Under a robot vacuum cleaner, each side brush turns at 150 rpm on a 7 mm plastic shaft that comes out of a greased gearbox, and hair and fine dust must be kept from following the shaft inside. With the shaft's axis and the brush hub's top face as datum, the hub is 20 mm across, and the fixed floor of the gearbox lies 1 mm above it, in a round recess of 22 mm. The seal stays with the fixed side, must add hardly any drag to a 0.03 N m drive, and is needed 200,000 times a year.

A lip seal would drag too much on so weak a drive and wouldn't fit into 1 mm. Felt does: it catches dust in its fibres, rubs lightly and needs no exact size.

The washer is die-cut from 1 mm sheet, just the height of the gap, so it touches the turning hub without being squeezed. Its 6.6 mm bore is 0.2 mm tight all round on the shaft, which closes the way along it. So that the shaft doesn't carry it round, the felt has an adhesive backing, counted in the 1 mm, and is stuck to the recess's fixed floor. The outside is 18 mm: the hub covers it by 1 mm all round, so loose fibres don't stick out, and 2 mm stay free to the recess's wall.

The part in OpenSCAD (millimetres):

```openscad
// Felt washer.

$fn = 96;

eps = 0.01;

cone_sink_z = 10.3;
brush_hub_r = 10;
brush_hub_top = 9.3;
stub_d = 7;

outer = 2 * brush_hub_r - 2;
bore = stub_d - 0.4;
thick = cone_sink_z - brush_hub_top;

difference() {
    cylinder(d = outer, h = thick);
    translate([0, 0, -eps])
        cylinder(d = bore, h = thick + 2 * eps);
}
```
